- A satellite's radio filter is tuned by screws that dip into its metal resonators. This part lines the hole, keeps the screw central and insulates it.
- Hole in the resonator: reamed 7.95 mm, 27 mm deep, entered from a wider well above.
- Screw: plain end 5.96 mm in diameter, up to 25 mm deep in the hole, M8 x 1 thread above. The thread must not touch the liner.
- The screw is turned during tuning, then locked. The liner must stay put.
- Electrical: 313 or 388 MHz, up to 10 W, about 300 V. Losses must be very low, and one turn of the screw should change the capacitance by less than 0.5 pF.
- Dry nitrogen, near room temperature.
- 48 a year.

Low loss at these frequencies and a smooth slide for the screw both point to PTFE. With a permittivity near 2.05, the thin ring between screw and hole gives about 0.4 pF per millimetre, so one turn stays below 0.5 pF.

The outside is 8.0 mm, a 0.05 mm press in the hole. The bore is made 6.02 mm, and pressing closes it by slightly more than the outside, to about 5.96 mm: snug on the screw, which still slides in PTFE. At 26 mm long, the sleeve ends level with the well's floor or just under it and covers the screw's full dip. A 0.4 mm lead-in starts it in the hole.

PTFE bends away from a tool. The rod is therefore drilled and reamed close to the collet, then drawn out and turned with a centre in its bore, which keeps the 1 mm wall even.

The model, in FreeCAD:

```python
"""Tuner sleeve. Pressed in flush with the floor of its well, it closes snugly on its screw."""

import FreeCAD as App
import Part
from FreeCAD import Vector

DIP_D = 6
DIP_L = 26
TUNER_SLEEVE_D = 8
DOWEL_FIT = 0.02  # before pressing, the bore is so much over the screw's nominal 6 mm

piece = Part.makeCylinder(TUNER_SLEEVE_D / 2, DIP_L)
piece = piece.makeChamfer(0.4, [e for e in piece.Edges if e.BoundBox.ZMax < 0.01])
bore = Part.makeCylinder((DIP_D + DOWEL_FIT) / 2, DIP_L + 2, Vector(0, 0, -1))

result = piece.cut(bore)
Part.show(result)
```
